Rental staff must find the asset number on a small air cylinder from above or from the side. The label sticks to the cylinder's housing.

- The housing is 47 mm long. Its top and side are flat, each 12.5 mm from the axis, and a 16 mm radius about the axis rounds the edge between them. The curve does not run smoothly into the flats: the surface turns by 39 degrees where it meets each.
- Hose fittings stand on the middle line of the top, 7.5 and 42 mm from the front. Their gaskets are 7 mm across.
- A switch groove runs along the middle of the side, with a 3 mm mouth that must stay open.
- Print needs at least 20 x 12 mm.
- Greasy hands, wiping and damp storage.
- 4,000 a year.

The side has only 8.5 mm of flat free above its groove, and a label on the top alone could not be read from the side, so the label wraps over the rounded edge. It covers 4.7 mm of the top, 3.6 mm of the curve and 7.7 mm of the side, which makes 16 mm. Along the housing it runs from 11 to 37 mm, so it is 26 mm long.

Its upper edge stays 5.3 mm from the top's middle line, 1.8 mm clear of the gaskets. The lower edge stops 2.3 mm above the side's middle, 0.8 mm from the groove's mouth.

Polyester film 0.1 mm thick stands wiping better than paper. It bends round the 16 mm radius easily, but that is only 13 degrees of the turn from top to side: the film must also fold by 39 degrees at each end of the curve, and left springy it would lift there. So it is creased along both lines, 4.7 and 8.3 mm from its upper edge, before it is stuck on, and then rubbed down from the curve outward. It is cut from the roll with a steel-rule die. The corners have a 1.2 mm radius, since a sharp corner is where a label starts to peel.

The part in CadQuery (millimetres):

```python
"""Label. Film wrapped over the housing's upper edge. Origin: on the housing's axis, at its front face; x runs to the rear and z up."""

import math
import cadquery as cq

BODY_W = 25
BODY_DIAGONAL = 32
LABEL_AT, LABEL_L, LABEL_T, LABEL_R = 11, 26, 0.1, 1.2
LABEL_TOP, LABEL_SIDE = 5.3, 2.3  # its edges, from the middle of the top and of the side


def body_corner():
    """The quarter of the housing's profile that carries the label."""
    half, radius = BODY_W / 2, BODY_DIAGONAL / 2
    flat = math.sqrt(radius**2 - half**2)  # where the flats meet the rounded corner
    middle = radius * math.sqrt(0.5)
    return (
        cq.Workplane("YZ", origin=(LABEL_AT, 0, 0))
        .moveTo(0, 0)
        .lineTo(0, half)
        .lineTo(-flat, half)
        .threePointArc((-middle, middle), (-half, flat))
        .lineTo(-half, 0)
        .close()
    )


label_area = cq.Workplane(
    "XY", origin=(LABEL_AT, -LABEL_TOP - BODY_W, LABEL_SIDE)
).box(LABEL_L, BODY_W, BODY_W, centered=False)

label = (
    body_corner()
    .offset2D(LABEL_T)
    .extrude(LABEL_L)
    .cut(body_corner().extrude(LABEL_L))
    .intersect(label_area)
)
label = (
    label.edges()
    .filter(lambda e: e.geomType() == "LINE" and abs(e.Length() - LABEL_T) < 1e-4)
    .fillet(LABEL_R)
)

result = label
```
